A small servo motor drives a belt whose pull, up to 124 N, is too much for the motor's own bearings alone, so this part must hold an outboard bearing beyond the pulley. It hangs through a 36.2 mm hole in a 4 mm plate; from the plate's top face the belt runs forward at -9.75 and is 9 mm wide, the pulley spans -3.5 to -16 and is 19 mm across, and the 15 x 24 x 5 mm bearing lies from -17 to -22 and must be free to move endwise. The motor stands above with a 30 mm pilot 2.5 mm high and two M4 screws on a 46 mm circle at 45°, a floor lies at -24.5, and 3,000 a year go into dry indoor machines.

The outboard bearing only helps if it is in line with the motor. So the motor's 30 mm pilot and the 24.01 mm bearing seat are bored in one chucking, which makes this a turned part. The belt is 9.75 mm from this bearing and roughly 16 mm from the motor's front one, so the cup takes about 60 % of the pull. That is light work for 6061-T6 with a 3 mm wall.

The 2 mm flange lies between motor and plate, and the motor's own two screws clamp it. The 36 mm body hangs down to -23, 1.5 mm above the floor. Motor, pulley and bearing go in together from above, since the bore only narrows at the bearing.

A window from -4 to -16, open to the front, lets the belt out. The rest of the wall, about 60 % of the ring, ties the bearing to the flange. The 0.01 mm play in the seat lets the bearing float endwise, so it puts no thrust on the motor.

CAD program (OpenSCAD, mm):

```openscad
// Bearing cup.

$fn = 96;

CLOSE_PLAY = 0.01;
LEAD_IN = 0.5;
CLEAR_4 = 4.5;
THICK_SHEET = 4;
MOTOR_PILOT = 30;
MOTOR_PCD = 46;
MOTOR_SCREWS = 2;
SHAFT_SHOULDER = 3;
BELT_FACE = 10.5;
BELT_FLANGE = 1;
FIRST_BELT_Z = 253.5;  // under the lower flanges
PULLEY_HUB_L = 7;
PULLEY_SPACER_T = 2.5;
BEARING_D = 24;
CUP_D = 36;
CUP_FLANGE = [53, 2];  // diameter, thickness
CUP_WINDOW_X = 6;

PULLEY_H = BELT_FACE + 2 * BELT_FLANGE;
ROLL_MOTOR_Z = FIRST_BELT_Z + PULLEY_H + PULLEY_SPACER_T + SHAFT_SHOULDER;
CUP_Z = ROLL_MOTOR_Z - CUP_FLANGE[1];

C = LEAD_IN;
CUP_BOTTOM = FIRST_BELT_Z - PULLEY_HUB_L - CUP_Z;
CUP_WINDOW = [FIRST_BELT_Z - CUP_Z, -THICK_SHEET];
eps = 0.01;

// The motor's pilot and the bearing's seat are one boring. The bearing floats in its seat, so that the motor's own take no thrust.
module cup_section() {
    d = CUP_FLANGE[0];
    t = CUP_FLANGE[1];
    r = CUP_D / 2;
    pilot = MOTOR_PILOT / 2;
    bearing = (BEARING_D + CLOSE_PLAY) / 2;
    polygon([
        [bearing, CUP_BOTTOM],
        [r - C, CUP_BOTTOM],
        [r, CUP_BOTTOM + C],
        [r, 0],
        [d / 2, 0],
        [d / 2, t],
        [pilot + C, t],
        [pilot, t - C],
        [pilot, CUP_WINDOW[0]],
        [bearing + C, CUP_WINDOW[0]],
        [bearing, CUP_WINDOW[0] - C]
    ]);
}

module cup_holes() {
    for (k = [0 : MOTOR_SCREWS - 1])
        rotate([0, 0, 45 + 360 * k / MOTOR_SCREWS])
            translate([MOTOR_PCD / 2, 0, -eps])
                cylinder(d = CLEAR_4, h = CUP_FLANGE[1] + 2 * eps);
}

difference() {
    rotate_extrude() cup_section();

    // the belt's way out
    translate([CUP_WINDOW_X, -CUP_D, CUP_WINDOW[0]])
        cube([CUP_D - CUP_WINDOW_X, 2 * CUP_D, CUP_WINDOW[1] - CUP_WINDOW[0]]);

    cup_holes();
}
```
